A fuse holder for boats and vehicles needs 120,000 terminals a year, each bolting a fuse and a cable lug together. Heights are from the plane on which the copper rests.

- Above the plane: up to 10 mm of copper with 8.4 mm holes, 4 mm of washers and an M8 nut 6.8 mm high. A cover leaves 26 mm.
- Below it: an injection-moulded body of glass-filled nylon, its surface at -0.3 mm and a metal panel at -14.5. Keep at least 2.5 mm of nylon over the panel, and stay within 20 mm across.
- Hot nylon creeps, so the clamping force must not pass through it. It bears about 100 MPa cold and 60 warm.
- Tightening is 12 Nm, once 18 Nm cold.
- The copper parts touch each other directly, so the terminal need not conduct.
- Air is damp and salty.

With no current to carry and salt air round it, the stud can be stainless 304, cold worked. At 18 Nm the thread pulls 11,250 N, and 11,250 / 36.6 = 307 MPa, under the 450 proof stress of A2-70.

A 14 mm collar forms the copper's seat. It stands 0.3 above the nylon, so the clamping force closes through metal.

The stud is moulded into the body by a hexagon 16 across flats and 7 high. Peak pressure on its flats is 40 MPa at 12 Nm and 60 at 18. Collar and head go 11.5 deep, which leaves 3 mm of nylon over the panel. The hexagon's corners reach past the collar and stop the stud pulling out.

The shank is 22 long for a 20.8 stack.

Turning it from hexagon bar would cut away about 55 % of the metal. At 120,000 a year it is cold headed and thread rolled, with 0.2 radii at the steps.

CAD program (CadQuery, mm):

```python
"""Stud."""

import math

import cadquery as cq

THREAD_D = 8
STUD_L, STUD_CHAMFER, STUD_R = 22, 0.7, 0.2
COLLAR_D, COLLAR_H = 14, 4.5  # the nut clamps against this, not against plastic
HEAD_AF, HEAD_H = 16, 7  # buried hexagon, against turning and pulling out: 40 MPa on its flanks at 12 Nm

head = (
    cq.Workplane("XY", origin=(0, 0, -COLLAR_H))
    .polygon(6, HEAD_AF / math.cos(math.pi / 6))
    .extrude(-HEAD_H)
)
collar = cq.Workplane("XY").circle(COLLAR_D / 2).extrude(-COLLAR_H)
thread = cq.Workplane("XY").circle(THREAD_D / 2).extrude(STUD_L)

stud = (
    head.union(collar)
    .union(thread)
    .edges("%CIRCLE and (not >Z)")
    .fillet(STUD_R)
    .edges(">Z")
    .chamfer(STUD_CHAMFER)
)

result = stud
```
